- Closes the nose of an open-framed aircraft against grit and wind, in front of its electronics.
- It lies between two mirrored 40 mm rails. Datum: the nose joint, on the centreline.
- From there the rails rise 127 mm plumb, then turn back and up at 33° through a bend of 160 mm radius. Below the joint they run back and down at 34.5°.
- Rail axes are 214 mm from the centreline at the joint, 200 at the top of the area to close, 274 mm above the joint, and 226 at its bottom, 118 mm below the joint.
- Two other tubes converge at the joint. Their front ends stand 30 mm ahead of it, with 374 mm between them, and the way in is from the front.
- M5 threaded supports: ±166 and ±171 mm from the centreline, 240 and 130 mm up the slope from the upper corner; ±189, 186 mm down the lower slope. Their faces lie in the plane of the rail axes.
- Speed 60 km/h; 12 a year; low mass.

The air load is small: about 170 Pa at 60 km/h on 0.14 m² of frontal area is 24 N. Sheet of 0.8 mm is enough, since the curve stiffens it. 5052 takes the bends without cracking and weathers well under powder coat.

One blank covers the whole nose. It is laser-cut, rolled to the rails' 160 mm radius at the brow, and bent to 10 mm at the chin, where the rails meet at a corner.

The width follows the room. Half widths are 176 mm at the top and 200 at the bottom, but only 184 in the middle, so that the panel passes between the tubes' front ends with 3 mm to spare at each side. Six 6.5 mm holes take M5 screws and let welded supports stray a little. The top edge has a shallow curved scoop, 28 mm deep.

The model, in FreeCAD:

```python
"""Nose panel.

The origin is in the middle of the top edge, before its scoop, on the sheet's inner face: 229 behind the nose joint and 274 above it.
x runs down the upper slope, y to the left, z outward.
"""

import math
import FreeCAD as App
import Part
from FreeCAD import Vector

MAIN_D = 40
BEND_R = 160
PITCH = 7.4  # the waist falls toward the nose
WAIST = App.Placement(Vector(12, 0, 582), App.Rotation(Vector(0, 1, 0), PITCH))
WAIST_Y, KINK_U, TAPER = 320, 810, 13
NOSE_U = 1270
ROOF_Y, KNEE, BROW_Z = 170, (535, 1018), 545
SKID_Y, SKID_Z, TOE_X = 255, 29, 705
TAB_HOLE = 16
PANEL_HOLE_D = 6.5  # for M5, with room for the welded tabs to stray
NOSE_T, NOSE_TOP_Z, NOSE_LOW_Z, NOSE_R, NOSE_SCOOP = 0.8, 692, 300, 10, 28
NOSE_HALF = (176, 184, 200)  # half widths at the top, at the waist and at the bottom


def tan(angle):
    return math.tan(math.radians(angle))


def where(a, b, z):
    """The point of a run at that z."""
    return a + (b - a) * ((z - a.z) / (b.z - a.z))


def waist_y(u):
    return WAIST_Y - max(abs(u) - KINK_U, 0) * tan(TAPER)


def on_waist(u, side):
    return WAIST.multVec(Vector(u, side * waist_y(u), 0))


def nose_sheet():
    """The length of each flat, the angle of each bend, and the right-hand tab holes in each flat."""
    nose = on_waist(NOSE_U, -1)
    knee = Vector(KNEE[0], -ROOF_Y, KNEE[1])
    brow = Vector(nose.x, nose.y, BROW_Z)
    toe = Vector(TOE_X, -SKID_Y, SKID_Z)
    runs = [(where(knee, brow, NOSE_TOP_Z), brow), (brow, nose), (nose, where(nose, toe, NOSE_LOW_Z))]
    flat = [Vector(b.x - a.x, 0, b.z - a.z) for a, b in runs]
    angles = [math.degrees(a.getAngle(b)) for a, b in zip(flat, flat[1:])]
    cuts = [0, BEND_R * tan(angles[0] / 2), NOSE_R * tan(angles[1] / 2), 0]
    lengths = [f.Length - cuts[k] - cuts[k + 1] for k, f in enumerate(flat)]

    def tab_hole(k, at):
        """The hole of a tab so far from the run's start, or from its end if negative."""
        a = Vector(-cuts[k], runs[k][0].y, 0)
        b = Vector(flat[k].Length - cuts[k], runs[k][1].y, 0)
        way = (b - a).normalize()
        inward = Vector(-way.y, way.x, 0)
        return (a if at >= 0 else b) + way * at + inward * (MAIN_D / 2 + TAB_HOLE)

    holes = [[tab_hole(0, at) for at in (30, 140)], [], [tab_hole(2, -25)]]
    return lengths, angles, holes


def panel(length, start, end, rounded_x, holes):
    """A flat with these half widths at its ends, rounded corners at one end, and holes on both sides."""
    corners = [Vector(0, -start, 0), Vector(length, -end, 0), Vector(length, end, 0), Vector(0, start, 0)]
    sheet = Part.Face(Part.makePolygon(corners + corners[:1])).extrude(Vector(0, 0, NOSE_T))
    edges = [e for e in sheet.Edges
             if abs(e.CenterOfMass.x - rounded_x) < 1e-4 and abs(e.CenterOfMass.y) > 1]
    sheet = sheet.makeFillet(8, edges)
    for p in holes:
        for k in (-1, 1):
            sheet = sheet.cut(Part.makeCylinder(PANEL_HOLE_D / 2, NOSE_T, Vector(p.x, k * p.y, 0)))
    return sheet


def fold(flat, x, width, angle, radius, thickness):
    """A bend at x of the sheet whose underside lies in flat, and the place of the next flat."""
    section = Part.Face(Part.makePolygon([
        Vector(x, -width / 2, 0), Vector(x, width / 2, 0),
        Vector(x, width / 2, thickness), Vector(x, -width / 2, thickness),
        Vector(x, -width / 2, 0)]))
    bend = section.revolve(Vector(x, 0, -radius), Vector(0, 1, 0), angle)
    turn = App.Placement(Vector(x, 0, -radius), App.Rotation(Vector(0, 1, 0), angle))
    following = flat * turn * App.Placement(Vector(0, 0, radius), App.Rotation())
    return bend.transformed(flat.toMatrix()), following


lengths, angles, holes = nose_sheet()
top, middle, low = NOSE_HALF
scoop = round(((top - TAB_HOLE) ** 2 / NOSE_SCOOP + NOSE_SCOOP) / 2)

upper = panel(lengths[0], top, middle, 0, holes[0])
upper = upper.cut(Part.makeCylinder(scoop, NOSE_T, Vector(NOSE_SCOOP - scoop, 0, 0)))

upper_bend, front = fold(App.Placement(), lengths[0], 2 * middle, angles[0], BEND_R, NOSE_T)
face = Part.makeBox(lengths[1], 2 * middle, NOSE_T, Vector(0, -middle, 0)).transformed(front.toMatrix())

lower_bend, chin = fold(front, lengths[1], 2 * middle, angles[1], NOSE_R, NOSE_T)
lower = panel(lengths[2], middle, low, lengths[2], holes[2]).transformed(chin.toMatrix())

result = upper.multiFuse([upper_bend, face, lower_bend, lower]).removeSplitter()
Part.show(result)
```
